The power lead of a servo motor leaves through this part, which must keep water jets out (IP55).

- Datum: the lead's axis and the motor's seat, z = 0. Z points out of the motor, Y to its front.
- Seat: a milled flat, 20.8 wide, from y = 7.1 back. The next housing part begins at y = -8.5.
- Threads in the seat: two M2.5 at x = ±7.5, y = -5.5.
- Gasket: 11 x 12.2, 2 thick, centred at y = -0.9. It seals at 1.5 thick and then pushes with 120 N.
- Lead: 7 thick.
- Gland nut: M12 x 1, needing at least four turns. It presses a rubber ring whose nose tapers from 9 to 7.4.
- Block and nut together may rise 20.
- 20,000 a year, painted black like the motor.

A small block with a hollow neck, 20,000 times a year, suits die-cast A380. Seat, bore and thread are machined.

- **Plan:** 20 x 15, which fits the flat with 0.4 at each side and 0.2 before the part behind.
- **Gasket recess:** 1.5 deep. The block lands metal to metal on its seat, so the recess sets the squeeze and not the fitter's hand. The screw holes lie outside the gasket; only 0.45 of metal parts them from the recess, the thinnest place.
- **Body:** 5.3 high, so 3.8 remains over most of the recess. The two corners drop to 2.9 for the screw heads. They overlap the recess's edges by up to 0.7, and there 1.4 remains.
- **Neck:** 6.5 high, M12 x 1, with a relief 1.5 long at its root. That leaves 5 mm of thread.
- **Bore:** 7.4 for the 7 mm lead. Its mouth opens to 9 at 45° and takes the rubber's nose, which is pressed inward onto the lead.

CAD program (CadQuery, mm):

```python
"""Outlet block."""

import math
import cadquery as cq

STOCK = 0.5  # on cast faces that are machined
DRAFT = 1.5
CLEAR = {2: 2.4, 2.5: 2.9, 3: 3.4}
OUTLET_W = 20
OUTLET_START, OUTLET_END = 32.8, 47.8
OUTLET_H = 5.3
OUTLET_R = 0.8
OUTLET_LUG = 2.9
OUTLET_SCREW = (7.5, 45)
OUTLET_POCKET_R = 2.6
MILLED_R = 1.65
GASKET_W, GASKET_START, GASKET_END, GASKET_PLAY = 11, 34.3, 46.5, 0.1
GASKET_FITTED = 1.5
GLAND_Z = 39.5
GLAND_THREAD = 12
NECK_H, NECK_BORE, NECK_SEAT = 6.5, 7.4, 9
NECK_RELIEF_D, NECK_RELIEF_W = 10.6, 1.5


def rounded_rect(width, length, radius):
    """A rectangle with rounded corners, centred on its origin."""
    return cq.Sketch().rect(width, length).vertices().fillet(radius)


def turned(points):
    """A half section (radius, z) revolved about Z."""
    return cq.Workplane("XZ").polyline(points).close().revolve(360, (0, 0), (0, 1))


NECK_TOP = OUTLET_H + NECK_H
NECK = [(GLAND_THREAD / 2 - 0.7, NECK_TOP), (GLAND_THREAD / 2, NECK_TOP - 0.7), (GLAND_THREAD / 2, OUTLET_H + NECK_RELIEF_W), (NECK_RELIEF_D / 2, OUTLET_H + NECK_RELIEF_W), (NECK_RELIEF_D / 2, OUTLET_H)]
NECK_WAY = [(NECK_SEAT / 2, NECK_TOP), (NECK_BORE / 2, NECK_TOP - (NECK_SEAT - NECK_BORE) / 2), (NECK_BORE / 2, 0)]
OUTLET_L, GASKET_L = OUTLET_END - OUTLET_START, GASKET_END - GASKET_START
GASKET_MIDDLE = (0, GLAND_Z - GASKET_START - GASKET_L / 2)
OUTLET_MIDDLE = (0, GLAND_Z - OUTLET_START - OUTLET_L / 2)
OUTLET_HOLES = [(side * OUTLET_SCREW[0], GLAND_Z - OUTLET_SCREW[1]) for side in (-1, 1)]

# z = 0 lies on its seat, the lead rises along Z; the draft starts below the seat, in the stock
inset = STOCK * math.tan(math.radians(DRAFT))
block = (
    cq.Workplane("XY", origin=(*OUTLET_MIDDLE, 0))
    .placeSketch(rounded_rect(OUTLET_W - 2 * inset, OUTLET_L - 2 * inset, OUTLET_R - inset))
    .extrude(OUTLET_H, taper=DRAFT)
)

# the screw heads' corners
for x, y in OUTLET_HOLES:
    corner = (
        cq.Workplane("XY", origin=(x + math.copysign(OUTLET_POCKET_R, x), y - OUTLET_POCKET_R, OUTLET_LUG))
        .placeSketch(rounded_rect(4 * OUTLET_POCKET_R, 4 * OUTLET_POCKET_R, OUTLET_POCKET_R))
        .extrude(OUTLET_H, taper=-DRAFT)
    )
    block = block.cut(corner)

block = block.union(turned([(0, OUTLET_H), (0, NECK_TOP), *NECK]))
block = block.cut(turned([(0, 0), (0, NECK_TOP), *NECK_WAY]))

screws = cq.Workplane("XY").pushPoints(OUTLET_HOLES).circle(CLEAR[2.5] / 2).extrude(OUTLET_H)
block = block.cut(screws)

gasket = (
    cq.Workplane("XY", origin=(*GASKET_MIDDLE, 0))
    .placeSketch(rounded_rect(GASKET_W + 2 * GASKET_PLAY, GASKET_L + 2 * GASKET_PLAY, MILLED_R))
    .extrude(GASKET_FITTED)
)
result = block.cut(gasket)
```
